Each arm of a four-rotor spraying drone has a fixed inner length between the body and the folding joint. Design that length.

Measured along the arm from the drone's centre line:

- The body's clamp grips from 88 to 148, in a 40.2 mm bore with a shoulder at 88. An M4 thread in its top, at 96, takes a locating screw.
- The joint's socket is 40.25 mm in bore, from 280 to a stop at 327. The tube is glued into it. It has four 4.1 mm holes for blind rivets, at 291 and 310, each 20 degrees above the horizontal on both sides.
- The rotor, at 700, lifts up to 216 N.
- Power leads run inside. Their loose coil, from 115 to 212, needs a clear bore of 35 mm; from 228 on they run in a 12 mm braided sleeve.
- The rotor's axis must stand upright without adjustment.
- Outdoors, with farm chemicals; 4,000 a year.

The worst section is the clamp's mouth: 216 N × 552 mm = 119 N m. A 40 mm tube with a 1.2 wall has a section modulus of 1,378 mm³, so it sees 87 MPa. In 6061-T6 that is about a third of yield, and the bore is 37.6. The rivets' tails stand up to 5 mm into it at 291 and 310, which leaves about 28: too narrow for the coil, which ends before them, but ample for the sleeve.

It is sawn to 239 mm, which fills the distance between the two stops, and chamfered 0.5 outside at both ends so that it enters the seats without scraping them. It is anodised against the chemicals.

The holes do the aligning. One of 4.2, 8 mm from the inner end, takes the tip of the clamp's screw. Four of 4.1 take the joint's rivets. Drilled in one jig, they fix the angle between body and joint. All go through one wall only, and the rivet holes lie near the sides of the tube, where lift bends it least.

CAD program (CadQuery, mm):

```python
"""Stub. X runs outward along the arm from where the joint's halves meet, 338 from the drone's centre line; Z points up."""

import math
import cadquery as cq


def sin(angle):
    return math.sin(math.radians(angle))


def cos(angle):
    return math.cos(math.radians(angle))


def tan(angle):
    return math.tan(math.radians(angle))


TUBE_D, TUBE_WALL = 40, 1.2
LEAD_IN = 0.5
DRAFT = 1.5
CLAMP_FROM = 86
CROSS_BOLT_X = 96
CLAMP_SHOULDER = 2
HINGE_X = 338
SLEEVE_R = 24.5
STUB_STOP = -11
RIVET, RIVET_ROWS, RIVET_SIDES, RIVET_RIB = (4, 6.1), (-28, -47), (20, 160), (9, 1)  # the rivets' diameter and grip; last, width and height of the ribs under their heads, on the joint's socket

STUB_FROM = CLAMP_FROM + CLAMP_SHOULDER
RIB_R = SLEEVE_R + RIVET_RIB[1]
STUB_L = HINGE_X + STUB_STOP - STUB_FROM

stub = (
    cq.Workplane("YZ", origin=(STUB_STOP - STUB_L, 0, 0))
    .circle(TUBE_D / 2)
    .extrude(STUB_L)
    .edges("%CIRCLE")
    .chamfer(LEAD_IN)
    .faces(">X")
    .workplane()
    .hole(TUBE_D - 2 * TUBE_WALL)
)

cross_bolt = (
    cq.Workplane("XY", origin=(CROSS_BOLT_X - HINGE_X, 0, TUBE_D / 2 - 4))
    .circle(4.2 / 2)
    .extrude(4 + 1.5)
)
stub = stub.cut(cross_bolt)

for x in RIVET_ROWS:
    rib = cq.Plane(
        origin=(x, RIB_R + x * tan(DRAFT), 0),
        xDir=(0, 0, 1),
        normal=(-sin(DRAFT), cos(DRAFT), 0),
    )
    rivet = (
        cq.Workplane(rib)
        .workplane(offset=-3.5 - 4)
        .circle((RIVET[0] + 0.1) / 2)
        .extrude(4 + 1.5)
    )
    for angle in RIVET_SIDES:
        stub = stub.cut(rivet.rotate((0, 0, 0), (1, 0, 0), angle))

result = stub
```
